A steel post of 50 mm diameter and 2.5 mm wall leans forward on a child's walking frame, and this part is the hinge barrel at its foot. The hinge axis runs crosswise, 29 mm behind the post's axis and 16 mm above its lower end. A 10 mm screw passes through two flanged plastic bushes, one from each end: 12 mm outside, 9 mm long in the bore, with a flange 18 mm across and 1 mm thick. The fork that holds the screw is 52.4 mm wide inside. Within the post, a disc with a flat 18.5 mm behind the post's axis must slide past. The hinge carries about 1 kN fore and aft, and 50 N m that tries to twist the post about its own axis. The maker needs 400 a year.

Twist decides the length. The further apart the bushes sit, the less each one carries, so the tube fills the fork: 50 mm plus two 1 mm flanges leaves 0.4 mm of play in 52.4 mm. The bushes' middles are then 41 mm apart, and the twist puts 50 N m / 0.041 m = 1.2 kN on each. On one side half of the 1 kN fore and aft adds to that, which makes 1.7 kN, or about 19 MPa on 9 × 10 mm.

The outside is 18 mm, the same as the flanges, which are backed almost to their rims. That leaves a 3 mm wall round the 12 mm bore. The tube's front comes to 20 mm behind the post's axis and clears the sliding disc by 1.5 mm.

It is turned from S235, which welds readily to the post. The bore is finished to H7 for the bushes, and the outer rims have 0.5 mm chamfers.

The model, in FreeCAD:

```python
"""Pivot tube. The origin is its middle, and z runs along the hinge axis."""

import FreeCAD as App
import Part
from FreeCAD import Vector

LEAD_IN = 0.5
POST_D = 50
PIVOT_OD = 18
BUSH_OD = 12


def lead_ins(part, *diameters):
    """The rims of the upright bores and shanks of these diameters, at both ends of a piece."""
    rims = [e for e in part.Edges if isinstance(e.Curve, Part.Circle)]
    heights = [e.CenterOfMass.z for e in rims]
    ends = (min(heights), max(heights))
    return [
        e
        for e in rims
        if any(abs(e.CenterOfMass.z - z) < 0.01 for z in ends)
        and any(abs(2 * e.Curve.Radius - d) < 0.01 for d in diameters)
    ]


base = Vector(0, 0, -POST_D / 2)
tube = Part.makeCylinder(PIVOT_OD / 2, POST_D, base)
tube = tube.makeChamfer(LEAD_IN, lead_ins(tube, PIVOT_OD))
tube = tube.cut(Part.makeCylinder(BUSH_OD / 2, POST_D, base))  # H7 for the bushes

result = tube
Part.show(result)
```
